- Separates a transformer's laminated core from the steel clamps that squeeze its yokes. If a clamp touched bare sheets, it would join them electrically and let currents circulate.
- Four places in each transformer, one on each side of both yokes; 2,400 a year. One shape should serve all four.
- Datum: the middle of the yoke's side face.
- That face is 65 mm high and 677 mm long at its longer edge. The clamp's flat web extends past it all round. On the window side the sheets of the three limbs run on, flush with that face, and the web covers their first 10.5 mm.
- Two bolts in 14 mm insulating sleeves pass through at mid-height, 190 mm either side of the middle.
- At one of the four places an earth strap, 20 mm wide and 2 mm thick, is pinched between core and clamp. It comes in from above at the middle and ends 9 mm above mid-height.
- Steady squeeze, in oil up to 100 °C.

Only a few volts must be held off, but under steady pressure and in hot oil. Pressboard does this, soaks up the oil and is cheap to cut on a steel-rule die.

The board is 680 × 70 mm. It stands 2.5 mm past the yoke's face above and below and 1.5 mm at each end, so no edge of that face can reach the clamp. The limbs' sheets run on past the board, and face the clamp for another 8 mm across a 2 mm gap. The squeezed board keeps that gap open, and the oil in it holds off the few volts.

Its thickness is 2 mm, the same as the earth strap's. Board and strap then fill the gap together: the strap is pinched firmly and the clamp still lies flat.

The strap needs bare metal on the core, so a notch 26 mm wide and 32 mm deep is open at the top edge. It leaves 3 mm beside the strap and over 5 mm below its end. Three of the four liners do not need the notch, but with it one die makes them all. The sheets that a notch leaves bare face the clamp across the same 2 mm of oil, which the board round the notch keeps open.

Two 14.5 mm holes pass the bolts' sleeves.

CAD program (OpenSCAD, mm):

```openscad
// Clamp liner. The notch passes the core's earth strap.
// The origin is the middle of the lower edge, halfway through the board; z points up.
// The brief's datum lies 35 mm higher, on the face toward the core.

$fn = 96;

LINER_T = 2;
LINER_L = 680;
LINER_W = 70;
LINER_NOTCH = [26, 32];
YOKE_BOLT_Y = 190;
SLEEVE_HOLE = 14.5;
SIDES = [-1, 1];
eps = 0.01;

module yoke_bolts(z) {
    for (s = SIDES)
        translate([0, s * YOKE_BOLT_Y, z])
            rotate([0, 90, 0])
                children();
}

difference() {
    translate([-LINER_T / 2, -LINER_L / 2, 0])
        cube([LINER_T, LINER_L, LINER_W]);

    translate([-LINER_T / 2 - eps, -LINER_NOTCH[0] / 2, LINER_W - LINER_NOTCH[1]])
        cube([LINER_T + 2 * eps, LINER_NOTCH[0], LINER_NOTCH[1] + eps]);

    yoke_bolts(LINER_W / 2)
        cylinder(h = LINER_T + 2 * eps, d = SLEEVE_HOLE, center = true);
}
```
